This short axle carries one undriven wheel of a rail cart and turns with it. Datum is the wheel's middle; "inner" means towards the track's centre.

- Wheel: bore 85 H7 through a hub 130 mm wide, with a keyway for a 22 x 14 mm key. It must never creep.
- Bearings: two taper roller bearings, 70 x 125 x 26.25 mm. Their inner rings stop at 100 mm on each side, facing outward.
- Seals: lips for an 80 mm shaft, between 78 and 88 mm on each side.
- Caps close both ends; keep within 130 mm of the datum.

The wheel load is 60 kN. The rail can also push the flange inward with 6 kN, 200 mm from the axis. Speed is 18 rpm, in grease, with dust outside the seals. We need 120 a year.

With the bearing forces at the rings' middles, 113 mm out, the wheel load bends the axle by 30 x 0.113 = 3.4 kN·m. The side push adds 6 x 0.2 / 2 = 0.6. At the weakest place, the 85 mm seat with its 9 mm deep keyseat, that makes about 75 MPa, reversing at each turn. C45 carries this without heat treatment.

The axle is turned from bar, 252 mm long, with centre holes in both ends for grinding. Apart from one collar, diameters fall from the wheel outward: 85, then 80 for the seals, then 70 for the bearings. So everything slides on from the ends, and each bearing gets a 5 mm shoulder.

The wheel seat is 0.08 mm over size for a firm press fit, with a 90 mm keyseat as a safeguard. The rail pushes the wheel inward, so a 98 mm collar, 5 mm wide, stands on that side. Seat, seal lands and journals are ground.

The part in CadQuery (millimetres):

```python
"""Idle axle."""

import math
import cadquery as cq

WHEEL_W = 130
WHEEL_BORE, WHEEL_FIT = 85, 0.08  # H7/s6
WHEEL_BEARING = (70, 125, 26.25)  # 30214
BOX_SEAL = (80, 100, 10)
AXLE_FIT = 0.03
KEYS = {20: (6, 6, 3.5, 2.8), 24: (8, 7, 4, 3.3), 32: (10, 8, 5, 3.3), 45: (14, 9, 5.5, 3.8),
        60: (18, 11, 7, 4.4), 75: (20, 12, 7.5, 4.9), 85: (22, 14, 9, 5.4)}  # DIN 6885 by shaft: width, height, depth in shaft and hub
AXLE_COLLAR, COLLAR_L, AXLE_SHOULDER, AXLE_END = 98, 5, 100, 126
CENTRE_HOLE = 8
UP = (0, 0, 1)


def key_floor(d, z):
    """The floor of a shaft's keyseat, which faces +X."""
    return cq.Plane(origin=(d / 2 - KEYS[d][2], 0, z), xDir=UP, normal=(1, 0, 0))


def keyseat(d, z, length):
    width, height = KEYS[d][:2]
    return cq.Workplane(key_floor(d, z)).slot2D(length, width).extrude(height)


def stepped(steps, lead=1):
    """(r, z) along a shaft of steps (d, from, to), with a lead-in on each end and each rise."""
    points = []
    for before, (d, low, high), after in zip([(0,), *steps], steps, [*steps[1:], (0,)]):
        points += [(d / 2 - lead, low), (d / 2, low + lead)] if d - before[0] > 3 * lead else [(d / 2, low)]
        points += [(d / 2, high - lead), (d / 2 - lead, high)] if d - after[0] > 3 * lead else [(d / 2, high)]
    return points


def shaft(steps):
    """A stepped shaft with a centre hole in each end."""
    low, high, deep = steps[0][1], steps[-1][2], CENTRE_HOLE / 2 / math.tan(math.radians(30))
    points = [(0, low + deep), (CENTRE_HOLE / 2, low), *stepped(steps), (CENTRE_HOLE / 2, high), (0, high - deep)]
    return cq.Workplane("XZ").polyline(points).close().revolve(360, (0, 0, 0), (0, 1, 0))


JOURNAL = WHEEL_BEARING[0] + AXLE_FIT
IDLE_AXLE = [(JOURNAL, -AXLE_END, -AXLE_SHOULDER), (BOX_SEAL[0], -AXLE_SHOULDER, -WHEEL_W / 2 - COLLAR_L),
             (AXLE_COLLAR, -WHEEL_W / 2 - COLLAR_L, -WHEEL_W / 2), (WHEEL_BORE + WHEEL_FIT, -WHEEL_W / 2, WHEEL_W / 2),
             (BOX_SEAL[0], WHEEL_W / 2, AXLE_SHOULDER), (JOURNAL, AXLE_SHOULDER, AXLE_END)]
WHEEL_KEY = (WHEEL_BORE, 0, 90)  # shaft, middle, length

result = shaft(IDLE_AXLE).cut(keyseat(*WHEEL_KEY))
```
